- Supports work under a hand press's ram, so that a bearing can rest on it while its shaft hangs through. Shafts measure up to 14 mm and are slid in from the front.
- Datum: the ram's axis where it meets the table.
- Table: flat, 100 mm wide, from 33 mm in front of the axis to a 3 mm upward step 37 mm behind it. A gap 44 mm wide, open at the front, ends in a half circle about the axis.
- Locating holes in the table: two of 7 mm, 16 mm behind the axis and 26 mm to each side.
- The tool above comes down to 24 mm over the table.
- Load: 4.45 kN, centred on the axis.
- It must lift off by hand without tools. 2,000 a year.

The work must be held over an open gap, so the block is a thick bridge: C45 flat bar, milled to 24 mm high and blackened.

- It is 66 mm wide, which gives 10 mm of seat inside the chamfer on each side of the 44 mm gap.
- A 16 mm slot runs in from the front and ends round about the ram's axis, with 1 mm of room around a 14 mm shaft.
- Behind the slot, 28 mm of solid steel joins the two arms. Bending there is about 2,225 x 17.5 / 2,690 = 14 MPa.
- A 20 mm tongue reaches 36 mm back. It rests on solid table behind the gap and stops short of the step.
- Two 6 mm blind holes, 52 mm apart, hold spring pins that drop freely into the table. They keep the slot under the ram, and the block still lifts off.
- Top and bottom edges are chamfered 1 mm.

The model, in FreeCAD:

```python
"""Die block."""

from math import radians, tan
import FreeCAD as App
import Part
from FreeCAD import Vector

DIE_FRONT, DIE_BACK, DIE_W, DIE_H, DIE_R = -34, 23, 66, 24, 4
DIE_SLOT_W, DIE_TIP_R, DIE_CHAMFER = 16, 2, 1
TONGUE_END, TONGUE_W, TONGUE_ROOT_R = 36, 20, 6.5
PIN_X, PIN_PITCH = 16, 52  # two pins keep the die's slot under the ram
PIN_D = 6
PIN_L = 20
DRILL_POINT = 140
PINS = [(PIN_X, side * PIN_PITCH / 2) for side in (-1, 1)]


def point_length(d):
    return d / 2 / tan(radians(DRILL_POINT / 2))


def drilled(d, depth):
    """A blind hole up from z = 0, ending in the drill's point."""
    point = Part.makeCone(d / 2, 0, point_length(d), Vector(0, 0, depth))
    return Part.makeCylinder(d / 2, depth).fuse(point)


def die_blank():
    """A fork that lets a shaft pass under the ram, with a tongue behind it."""
    body = Part.makeBox(
        DIE_BACK - DIE_FRONT, DIE_W, DIE_H, Vector(DIE_FRONT, -DIE_W / 2, 0)
    )
    tongue = Part.makeBox(
        TONGUE_END - DIE_FRONT, TONGUE_W, DIE_H, Vector(DIE_FRONT, -TONGUE_W / 2, 0)
    )
    r = DIE_SLOT_W / 2
    a, b = Vector(DIE_FRONT, -r, 0), Vector(0, -r, 0)
    c, d = Vector(0, r, 0), Vector(DIE_FRONT, r, 0)
    outline = Part.Wire(
        [
            Part.LineSegment(a, b).toShape(),
            Part.Arc(b, Vector(r, 0, 0), c).toShape(),
            Part.LineSegment(c, d).toShape(),
            Part.LineSegment(d, a).toShape(),
        ]
    )
    slot = Part.Face(outline).extrude(Vector(0, 0, DIE_H))
    body = body.fuse(tongue).cut(slot).removeSplitter()
    for x, width, radius in (
        (DIE_FRONT, DIE_W, DIE_R),
        (DIE_BACK, DIE_W, DIE_R),
        (DIE_BACK, TONGUE_W, TONGUE_ROOT_R),
        (TONGUE_END, TONGUE_W, DIE_TIP_R),
        (DIE_FRONT, DIE_SLOT_W, DIE_TIP_R),
    ):
        edges = [
            e
            for e in body.Edges
            if abs(e.CenterOfMass.x - x) < 0.01
            and abs(abs(e.CenterOfMass.y) - width / 2) < 0.01
            and abs(e.CenterOfMass.z - DIE_H / 2) < 0.01
        ]
        body = body.makeFillet(radius, edges)
    return body


die = die_blank()
rims = [e for e in die.Edges if abs(e.CenterOfMass.z - DIE_H / 2) > DIE_H / 2 - 0.01]
die = die.makeChamfer(DIE_CHAMFER, rims)
for x, y in PINS:
    die = die.cut(drilled(PIN_D, PIN_L / 2 + 1).translated(Vector(x, y, 0)))

result = die
Part.show(result)
```
